Four of these hold two cast bearing flanges at a set distance above a box, so that a vertical column can turn in both. Twenty a year.

Heights from the bench: the box top's upper face is at 200, and with its doubler it is 8 thick, with 12.5 mm holes. The lower flange stands on it, from 200 to 218. The upper flange runs from 358 to 376. Both have 16 mm bolt holes on a 111 mm square. On each flange's inner face, at 218 and 358, a bush fills the hole; its bore is 12.1 and its rim adds 2.5 mm.

The 140 mm between the flanges must come from the rods, without measuring at assembly. A pin sweeps under the rods with its top at 170. In the worst case 280 N pushes the upper flange sideways, shared by all four. Dry indoor use.

Turned free-cutting steel suits a long, threaded bar, and blackening is enough indoors.

The 12.1 mm bushes and 12.5 mm holes call for M12 ends. An M12 nut is 10.8 mm high and stands on a 2.5 mm bush rim, so each inner nut takes 13.3 mm. The middle is left at 14 mm diameter for 140 − 2 × 13.3 = 113.4 mm. Run each inner nut up to its shoulder and the flanges stand at the right distance.

The rod is 225 mm long, from height 175 to 400. That leaves 5 mm over the sweeping pin and room for the outer washers and nuts.

Thread reliefs of 9.4 × 3 mm let the nuts reach the shoulders, and they are the weakest sections. With 70 N per rod and both ends held, the moment there is at most 70 × 60 = 4.2 N·m, or 52 MPa.

The part in OpenSCAD (millimetres):

```openscad
// Tie rod. M12 at both ends, with a shoulder for each inner nut. It stands on z = 0, which is 175 above the bench.

$fn = 96;

TOP = 200;  // top of the box above the bench
UNIT_G = 18;
CAGE_H = 158;  // from the lower unit's back to the upper one's
ROD_D = 14;
ROD_THREAD = 12;
ROD_L = 225;
ROD_Z = TOP - 25;
ROD_CHAMFER = 1.2;
ROD_WASHER_T = 2.5;
ROD_NUT_H = 10.8;
ROD_RELIEF = [9.4, 3];  // diameter, length
ROD_INSET = ROD_WASHER_T + ROD_NUT_H;  // the inner nuts are run up to the rod's shoulders, which so set the cage's height
ROD_SHOULDERS = [TOP + UNIT_G + ROD_INSET - ROD_Z, TOP + CAGE_H - ROD_INSET - ROD_Z];

module rod() {
    low = ROD_SHOULDERS[0];
    high = ROD_SHOULDERS[1];
    r = ROD_THREAD / 2;
    relief_r = ROD_RELIEF[0] / 2;

    rotate_extrude()
        polygon([
            [0, 0],
            [r - ROD_CHAMFER, 0],
            [r, ROD_CHAMFER],
            // thread relief
            [r, low - ROD_RELIEF[1]],
            [relief_r, low - ROD_RELIEF[1]],
            [relief_r, low],
            // shoulders
            [ROD_D / 2, low],
            [ROD_D / 2, high],
            // thread relief
            [relief_r, high],
            [relief_r, high + ROD_RELIEF[1]],
            [r, high + ROD_RELIEF[1]],
            [r, ROD_L - ROD_CHAMFER],
            [r - ROD_CHAMFER, ROD_L],
            [0, ROD_L]
        ]);
}

rod();
```
